Bottles in a filling machine are carried round by a clear acrylic wheel, 10 mm thick with a 52.2 mm bore, which is swapped for bottles of another width. It lies on the flat top of a 76 mm hub. In the middle the hub has a recess 52 mm across and 6 mm deep, with an M8 thread in its floor. A 5 mm pin in the hub, 32 mm from the middle, stands 8 mm up into a 5.1 mm hole in the wheel and drives it round; what is wanted here is the piece that centres the wheel and keeps it from lifting. A clamp pushes on the wheel from the side with 100 N at every stop. Acrylic cracks if it is squeezed hard, and the place gets splashed. Sixty are needed a year.

One turned piece can do both jobs: its outside fits the hub's recess and the wheel's bore together. At 51.94 mm it has 0.06 mm of play in the hub and 0.26 mm in the acrylic, so the wheel drops on easily.

A lip 58 mm across and 1.8 mm thick keeps the wheel down. Its underside stands 10.2 mm above the hub, 0.2 mm more than the wheel's thickness. With a wheel of up to 10.2 mm the M8 screw therefore clamps aluminium on aluminium, however hard it is tightened, and does not squeeze the acrylic. But sheet sold as 10 mm can be 0.5 mm thicker, and cast sheet over 1 mm; the screw would then press the lip on the acrylic. Each wheel must be measured at its bore, and where it is over 10.1 mm be milled down there to 10 mm, 60 mm across, before it is fitted.

The floor is 6 mm thick and fills the recess. Above it the piece is a cup with a 2 mm wall, in which the screw's head lies below the rim. The sideways 100 N spreads over the wheel's 10 mm thickness, about 100 / (52 x 10) = 0.2 MPa. At the stops where the pin lies in line with the push, the pin takes it first, as it has only 0.1 mm of play in the wheel: 100 / (5 x 8) = 2.5 MPa, still little beside acrylic's strength of about 70 MPa.

6061 resists the splashes. The spigot and lip are turned first, and the spigot then holds the piece while the cup is bored.

The model, in build123d:

```python
"""Wheel cap. A cup that seats in the hub and centres the star wheel; its lip keeps the acrylic down without squeezing it."""

from build123d import *

CLEAR = {3: 3.4, 4: 4.5, 5: 5.5, 6: 6.6, 8: 9}
LEAD_IN = 0.5
WHEEL_T = 10
WHEEL_BORE = 52
WHEEL_HUB_RECESS = 6
WHEEL_CAP_LIP, WHEEL_PLAY = (58, 2), 0.2


def half_section(*points):
    """Half the section of a turned piece, from corners (diameter, z) or (diameter, z, chamfer)."""
    spots = [Vector(p[0] / 2, 0, p[1]) for p in points]
    path = []
    for k, (spot, point) in enumerate(zip(spots, points)):
        path += [spot + (other - spot).normalized() * point[2] for other in (spots[k - 1], spots[(k + 1) % len(spots)])] if point[2:] else [spot]
    return Face(Wire.make_polygon(path))


outer, inner, lip, top = WHEEL_BORE - 0.06, WHEEL_BORE - 4, WHEEL_T + WHEEL_PLAY, WHEEL_T + WHEEL_CAP_LIP[1]
with BuildPart() as cap:
    revolve(half_section(
        (CLEAR[8], -WHEEL_HUB_RECESS), (outer, -WHEEL_HUB_RECESS, LEAD_IN), (outer, lip), (WHEEL_CAP_LIP[0], lip), (WHEEL_CAP_LIP[0], top, 1),
        (inner, top, 1), (inner, 0), (CLEAR[8], 0)), Axis.Z)

result = cap.part
```
